Two suspension rockers on a field rover are tied together by links. This part stands up from a rocker's hub and takes the link's ball end. Quantity: 10 a year.

Datum: the rocker's pivot axis, with x toward the link.

- It lies flat on the hub's inboard face. Four M4 screws come through the hub, at (38, ±13) and at 25 mm radius, 145° and 215°. They stand 6 mm out of the hub.
- A fixed nose, 18 mm across, passes through on the axis. A wider fixed boss begins 6 mm from the hub's face.
- The link's ball end takes an M5 screw at (135, 0). Its centre is 7 mm inboard of the part.
- A travel-stop bush takes an M4 screw at (113.5, −7).

The link pulls or pushes with up to 500 N, across x and up to 8° out of plane. The hub's bearing lies in an open 40 mm recess behind the part, which should stay largely covered. Sand and weather throughout.

The hub mates on one face, the link's ball end and the stop bush on the other, and all sit flat, so a flat plate does the job: 6061-T6, cut by laser, tapped and anodised.

It is 5 mm thick. That leaves 1 mm to the fixed boss and gives the screws a full 5 mm of thread, so no nuts are needed in the narrow gap.

The outline is two circles and their tangents, 66 mm round the pivot and 22 mm at the link, following the bending moment. Just above the hub screws, at x = 46, it is 52 mm wide. There 500 N at 89 mm gives 44,500/2230 = 20 MPa. The 8° lean adds about 29 MPa across the plate's thin way. The stop screw still has over 5 mm of metal beside it.

The 24 mm hole clears the fixed nose by 3 mm all round, and the plate covers the rest of the recess.

The part in CadQuery (millimetres):

```python
"""Rocker lever."""

import math
import cadquery as cq

PIVOT_BEARING_W = 7.94  # R8-2RS
ROCKER_Y = 212
HUB_TOP_SCREW = (38, 13)
SPACER_L = 14
PIVOT_RELIEF = 24
PIVOT_HALF = SPACER_L / 2 + PIVOT_BEARING_W
PLATE_T = 5
LEVER_TIP_D, LEVER_ROOT_D, LEVER_SCREW_R, LEVER_SCREWS = 22, 66, 25, (145, 215)
BALL_L = 14
ROCKER_SWING = 16
BUMPER_D = 14
BODY_REAR = -245
BODY_FRONT = 168
BODY_W = 340
DECK_Z = 120
DECK_T = 3
RAIL = 12
BODY_X = (BODY_REAR + BODY_FRONT) / 2
RAIL_TOP_Z = DECK_Z - DECK_T - RAIL / 2
SIDE_SCREWS = (-180, -90, 0, 90, 180)
FLANGE_L = ROCKER_Y - PIVOT_HALF - BODY_W / 2
BAR_Z = DECK_Z + FLANGE_L - PLATE_T
LINK_Z = BAR_Z - BALL_L / 2


def polar(r, angle):
    return cq.Vector(r * math.cos(math.radians(angle)), r * math.sin(math.radians(angle)), 0)


def teardrop(root_d, tip_d, length):
    """Two circles on the x axis and their tangents."""
    lean = math.acos((root_d - tip_d) / 2 / length)
    root_x, root_y = root_d / 2 * math.cos(lean), root_d / 2 * math.sin(lean)
    tip_x, tip_y = length + tip_d / 2 * math.cos(lean), tip_d / 2 * math.sin(lean)
    return (
        cq.Workplane("XY")
        .moveTo(root_x, root_y)
        .threePointArc((-root_d / 2, 0), (root_x, -root_y))
        .lineTo(tip_x, -tip_y)
        .threePointArc((length + tip_d / 2, 0), (tip_x, tip_y))
        .close()
    )


LEVER_HOLES = [polar(LEVER_SCREW_R, a) for a in LEVER_SCREWS] + [
    cq.Vector(HUB_TOP_SCREW[0], way * HUB_TOP_SCREW[1], 0) for way in (-1, 1)
]
BUMPERS = [(BODY_X + x, RAIL_TOP_Z) for x in SIDE_SCREWS[2:4]]


def lever_stop():
    """The stop bush's place on the lever, whose x is the body's height. It meets one of two bushes on the body (BUMPERS) at each end of the swing."""
    rear, front = (
        polar(x, way * ROCKER_SWING - 90) + polar(z, way * ROCKER_SWING)
        for (x, z), way in zip(BUMPERS, (-1, 1))
    )
    half = (front - rear) * 0.5
    across = cq.Vector(half.y, -half.x, 0).normalized()
    return rear + half + across * math.sqrt(BUMPER_D ** 2 - half.Length ** 2)


result = (
    teardrop(LEVER_ROOT_D, LEVER_TIP_D, LINK_Z)
    .extrude(PLATE_T)
    .faces(">Z")
    .workplane(origin=(0, 0, PLATE_T))
    .pushPoints([(0, 0)])
    .hole(PIVOT_RELIEF)
    .pushPoints([*LEVER_HOLES, lever_stop()])
    .hole(4)
    .pushPoints([(LINK_Z, 0)])
    .hole(5)
)
```
